- Datum: the middle of a bracket's upright, y pointing outward. The bracket is welded steel and supports one corner of a stillage on a transport robot.
- The part lies on top of the bracket and carries two things: a rubber pad, 104 mm wide from y = 6 to 100, and a steel lip, 20 mm thick from y = 102 to 122, whose slope guides the stillage in. The lip is 65 mm long and reaches 52.5 mm to one side of the middle. Its slope stands 41° from upright and rises outward from 11 to 32 mm over the part.
- Below it: the upright, 95 mm wide and 8 mm thick, centred on y = 0, and two 8 mm gussets at x = ±43.5 that reach out to y = 86.
- Load: 6 kN on the pad, or the same on the lip's slope, at about y = 111, if a stillage lands out of place.
- People handle stillages nearby. 800 a year.

The hard case is a stillage that lands on the lip. The gussets end at y = 86, so 6 kN acts on a free overhang with a lever of 25 mm, which makes 150 N m. The slope also turns the weight into an outward thrust, without friction 6 kN x tan 49° = 6.9 kN. It acts 27.5 mm above the middle of the plate's thickness and adds 190 N m. Over a 110 mm wide plate, 12 mm thick, 340 N m gives 129 MPa, and S235 yields at 235 MPa. A plate of 8 mm, like the upright, would get 326 N m and 278 MPa, which is 18% too much. The further 4 mm go downward, so that the pad keeps its height. This is asked of the designers of upright and gussets: both become 51 mm high instead of 55 mm, and the radius in the gussets' throat goes from 42 to 40 mm, as the shorter edge has no room for more. The robot's middle blocks use the same upright and keep it at 55 mm, so the bracket's upright becomes a piece of its own. On the pad the gussets lie under the load and the plate is better off.

So it is a flat plate, 110 x 138 mm and 12 mm thick, laser-cut from S235, because upright, gussets and lip are all welded to it. It ends flush with the lip's outer face at y = 122. At the back it runs on to y = -16, 12 mm past the upright, which leaves a ledge for a weld on that side too.

It has no holes: the pad is bonded on and the rest is welded. Hands come near, so the corners have a 3 mm radius and the plate is tumbled before welding. It is painted with the finished bracket.

CAD program (FreeCAD, mm):

```python
"""Corner top."""

import FreeCAD as App
import Part
from FreeCAD import Vector

TOP_T = 12  # 8 would yield under a stillage that lands on the lip
CORNER_TOP = (110, -16, 122)

size = CORNER_TOP
thickness = TOP_T
radius = 3

width, start, end = size
plate = Part.makeBox(width, end - start, thickness, Vector(-width / 2, start, 0))
corners = [e for e in plate.Edges if e.BoundBox.ZLength > thickness / 2]
plate = plate.makeFillet(radius, corners)

result = plate
Part.show(result)
```
